Please design the cover that keeps a moving suspension arm and its swivelling castor apart from the wiring above. No gap may exceed 12 mm. Sizes in mm: x from the vehicle's centre line, y behind the drive axle, z above the floor.

The base's top is at z = 52, with M4 threads at x 192, y 125 and 300. The castor's opening in it is 106 across, centred at x 126, y 283. A rail, 71 high, ends at x 89.5. The wheel box's end wall, open toward the arm, is at y 93.2. A 25.4 shaft crosses the inner side at y 200, z 85.

The arm and its fittings reach z 104 as they swing. An electronics tray hangs down to z 119. A brake cable, 5 thick, climbs rearward through the top at x 140, y 260, at 30 degrees, and moves a little. The cover carries no load. 300 a year.

With no load to carry, light sheet will do: 1.9 mm aluminium 5052, laser-cut and bent, with no welding.

The outer wall and the back stand 1 and 2 mm outside the castor's opening. The roof's underside is at 114 mm, which leaves 10 mm over the arm and 3 mm under the tray. The inner wall ends at 72 mm, just above the rail, and the front edge stops 0.5 mm short of the wheel box.

The back is folded down from the roof. Its corners stay open by about 4 mm, and the inner one by about 6 mm beside the rail, below the inner wall; both are well inside the 12 mm allowed.

A notch 32 mm wide, open at the bottom, lets the cover drop over the shaft with 3 mm to spare. The cable gets a slot of 28 × 10 mm, long because the cable crosses the sheet at a slant, with room for a rubber lining. A flange along the outer foot takes the two screws, both reached from above until the electronics tray is fitted, which then covers the front one.

The model, in FreeCAD:

```python
"""Left arm cover. A hood over the swing arm's tail and its caster, from the wheel box to the rear."""

import math

import FreeCAD as App
import Part
from FreeCAD import Vector

THIN = 1.21
ALLOY = 1.9
PLATE = 3.04
TUBE = 19.05
CLEAR = {2.5: 2.9, 3: 3.4, 4: 4.5, 5: 5.5, 6: 6.6}  # ISO 273 medium
CASTER_H = 68
BRIDGE_TOP = CASTER_H + PLATE
BASE_TOP = BRIDGE_TOP - TUBE
BOX_L = 184
HOOD_IN, HOOD_OUT, HOOD_FOOT, HOOD_TOP, HOOD_SKIRT, HOOD_END = 92, 181, 200, 115, 72, 339  # to the middle of the sheet
HOOD_FROM, HOOD_NOTCH, HOOD_SLOT, HOOD_SLOT_Y = BOX_L / 2 + THIN + 0.5, (32, 101), (28, 10), 260  # the notch for the pivot shaft: width, to z
HOOD_SCREWS = [(192, 125), (192, 300)]
RELEASE_X = 140
PIVOT_Y = 200
REAR = Vector(0, 1, 0)


def folded(points, thickness, radius):
    """The section of a bent strip whose middle line runs through the points."""
    points = [Vector(*p) for p in points]
    ways = [(b - a).normalize() for a, b in zip(points, points[1:])]
    normal = ways[0].cross(ways[1]).normalize()
    left, right = [], []  # corners, each with its rounding
    for k, point in enumerate(points):
        before, after = ways[max(k - 1, 0)], ways[min(k, len(ways) - 1)]
        mitre = normal.cross(before + after) * (thickness / 2 / (1 + before.dot(after)))
        if not 0 < k < len(ways):
            sizes = 0, 0
        elif before.cross(after).dot(normal) > 0:
            sizes = radius, radius + thickness
        else:
            sizes = radius + thickness, radius
        left.append((point + mitre, sizes[0]))
        right.append((point - mitre, sizes[1]))

    outline = right + left[::-1]
    edges, start = [], outline[-1][0]
    for k, (corner, size) in enumerate(outline):
        if size == 0:
            edges.append(Part.LineSegment(start, corner).toShape())
            start = corner
            continue
        before = (corner - outline[k - 1][0]).normalize()
        after = (outline[k + 1][0] - corner).normalize()
        half = before.getAngle(after) / 2
        a = corner - before * (size * math.tan(half))
        b = corner + after * (size * math.tan(half))
        mid = corner + (after - before).normalize() * (size * (1 / math.cos(half) - 1))
        edges += [Part.LineSegment(start, a).toShape(), Part.Arc(a, mid, b).toShape()]
        start = b
    return Part.Face(Part.Wire(edges))


def slot(length, width, x, y, z):
    """A slot along y, centred on the point."""
    r, s = width / 2, (length - width) / 2
    a, b = Vector(x + r, y - s, z), Vector(x + r, y + s, z)
    c, d = Vector(x - r, y + s, z), Vector(x - r, y - s, z)
    return Part.Face(Part.Wire([
        Part.LineSegment(a, b).toShape(),
        Part.Arc(b, Vector(x, y + s + r, z), c).toShape(),
        Part.LineSegment(c, d).toShape(),
        Part.Arc(d, Vector(x, y - s - r, z), a).toShape(),
    ]))


foot, end, middle = BASE_TOP + ALLOY / 2, HOOD_END - 2 * ALLOY, (HOOD_IN + HOOD_OUT) / 2
section = folded([(x, HOOD_FROM, z) for x, z in [(HOOD_IN, HOOD_SKIRT), (HOOD_IN, HOOD_TOP), (HOOD_OUT, HOOD_TOP), (HOOD_OUT, foot), (HOOD_FOOT, foot)]], ALLOY, ALLOY)
back_from, back_to = HOOD_IN + 2 * ALLOY, HOOD_OUT - 2 * ALLOY
back = folded([(back_from, y, z) for y, z in [(HOOD_FROM, HOOD_TOP), (HOOD_END, HOOD_TOP), (HOOD_END, foot)]], ALLOY, ALLOY)

hood = section.extrude(REAR * (end - HOOD_FROM))
hood = hood.fuse(back.extrude(Vector(back_to - back_from, 0, 0))).removeSplitter()

width, top = HOOD_NOTCH
hood = hood.cut(Part.makeBox(middle, width, top, Vector(0, PIVOT_Y - width / 2, 0)))
hood = hood.cut(slot(*HOOD_SLOT, RELEASE_X, HOOD_SLOT_Y, HOOD_TOP - ALLOY).extrude(Vector(0, 0, 2 * ALLOY)))
for x, y in HOOD_SCREWS:
    hood = hood.cut(Part.makeCylinder(CLEAR[4] / 2, 3 * ALLOY, Vector(x, y, BASE_TOP - ALLOY)))

result = hood.removeSplitter()
Part.show(result)
```
